Twelve headed pistons in a pipette's pump hang from a thin carrier under a moulded backplate, which a lead screw drives up and down. Positions are from the screw's axis.

- Pistons: 1.2 mm shanks with heads 2.1 mm across, in two rows at ±6.5 mm, six to a row at ±1.9, ±5.7 and ±9.5 mm. Each needs 0.2 mm of sideways freedom and drags with up to 1 N when lifted.
- The heads have only 0.03 mm of play lengthwise, and the carrier's bending must stay well below that.
- Backplate: flat underside, with pilot holes for 1.7 mm screws at ±3.9 mm on the short centre line.
- Guide pins: 2 mm, at ±10.3 mm on the long centre line. A spring round each, 3.2 mm inside and 4 mm outside, pushes up on the carrier.
- Lead screw: 3 mm, through the middle.
- Room: 27 x 18 mm.
- Steam at 121 °C for 20 minutes.
- Quantity: 2,000 a year.

The piston heads rest on the rims of their holes, so hole size is a balance. At 1.6 mm the shank can shift by 0.2 mm each way, and even then the 2.1 mm head overlaps the rim all round.

Only two screws near the middle hold the plate, and its ends overhang. With six pistons pulling 1 N each at an average 5.7 mm from the centre, 0.91 mm of stainless steel bends there by about 0.002 mm (6 x 5.7³ / (3 x 193,000 x 0.89)), and by about 0.005 mm at the outermost pistons. That is small against the 0.03 mm of play.

The guide pins pass through 2.4 mm holes. These clear the pins, which the plate need not touch, and leave a full seat for the springs. The lead screw has a 3.4 mm hole.

The outline is 26 x 17.4 mm with 3 mm corners. A flat part with seventeen holes suits laser cutting at 2,000 a year, since it needs no tool. Tumbling removes the burrs that would tilt a piston's head. Steam does not harm the steel.

The part in OpenSCAD (millimetres):

```openscad
// Piston plate.

$fn = 96;

SMALL_HOLE = 1.9;
CHANNELS = 12;
BLOCK_R = 4;
PISTON_D = 1.2;
BORES = [for (k = [0 : CHANNELS - 1]) [(k % 6 - 2.5) * 3.8, k < 6 ? 6.5 : -6.5]];
GUIDE_N = 10.3;
GUIDE_D = 2;
SCREW_D = 3;
PISTON_FLOAT = 0.4;
PLATE_T = 0.91;
BACKPLATE = [26, 17.4];
PLATE_SCREW_Z = 3.9;

guides = [for (side = [-1, 1]) [side * GUIDE_N, 0]];
plate_screws = [for (side = [-1, 1]) [0, side * PLATE_SCREW_Z]];

module holes(places, d) {
    for (p = places)
        translate(p)
            circle(d = d);
}

module piston_plate_holes() {
    holes(BORES, PISTON_D + PISTON_FLOAT);
    holes(plate_screws, SMALL_HOLE);
    holes(guides, GUIDE_D + 0.4);
    holes([[0, 0]], SCREW_D + 0.4);
}

module rounded_rectangle(size, r) {
    offset(r = r)
        square([size[0] - 2 * r, size[1] - 2 * r], center = true);
}

module piston_plate() {
    difference() {
        rounded_rectangle(BACKPLATE, BLOCK_R - 1);
        piston_plate_holes();
    }
}

linear_extrude(height = PLATE_T)
    piston_plate();
```
